A drone's camera looks out through a domed cover glass, and this piece holds the glass on the camera's plastic front. The glass is 25 mm across, 2 mm thick at its edge and 3.5 mm high at the middle. The front has a flat face, 36 x 35 mm, with a 28.4 mm hole through it. The lens behind is 18 mm across and ends 4 mm below that face; nothing may cut into its view or throw light back into it. Grit and light knocks are to be expected outdoors. The run is 100 a year.

Glass and hole have to share one axis, so the ring is bored and turned in one chucking from 6061 bar. Black anodising keeps reflections down and resists grit better than paint would.

A 28 mm spigot, 2.5 mm long, centres the ring in the 28.4 mm hole and stops 1.5 mm short of the lens. The 33 mm flange covers the hole's edge by 2.3 mm all round, which gives the adhesive a flat land and still fits the 35 mm face.

The glass sits in a 25.2 mm bore on a 1.1 mm ledge. The 23 mm opening behind it is 2.5 mm wider than the lens on every side. The ring stands 3 mm high, 0.5 mm above the glass's edge, so a knock at the glass's edge meets metal first; the middle of the dome stands 1 mm proud of the ring. Its outer corner is rounded by 1.5 mm.

The model, in CadQuery:

```python
"""Lens ring."""

import cadquery as cq

GLUE_GAP = 0.2
BEZEL_D, BEZEL_H, BEZEL_SPIGOT_D, BEZEL_SPIGOT_L, GLASS_D, GLASS_SEAT = 33, 3, 28, 2.5, 25, 0.5

GLASS_BORE, APERTURE = GLASS_D + GLUE_GAP, GLASS_D - 2

r, spigot = BEZEL_D / 2, BEZEL_SPIGOT_D / 2
ring = (
    cq.Workplane("XZ")
    .moveTo(APERTURE / 2, -BEZEL_SPIGOT_L)
    .lineTo(spigot - 0.3, -BEZEL_SPIGOT_L)
    .lineTo(spigot, 0.3 - BEZEL_SPIGOT_L)
    .lineTo(spigot, 0)
    .lineTo(r, 0)
    .lineTo(r, BEZEL_H - 1.5)
    .tangentArcPoint((r - 1.5, BEZEL_H), relative=False)
    .lineTo(GLASS_BORE / 2 + 0.5, BEZEL_H)
    .lineTo(GLASS_BORE / 2, BEZEL_H - 0.5)
    .lineTo(GLASS_BORE / 2, GLASS_SEAT)
    .lineTo(APERTURE / 2, GLASS_SEAT)
    .close()
    .revolve(360, (0, 0, 0), (0, 1, 0))
)

result = ring
```
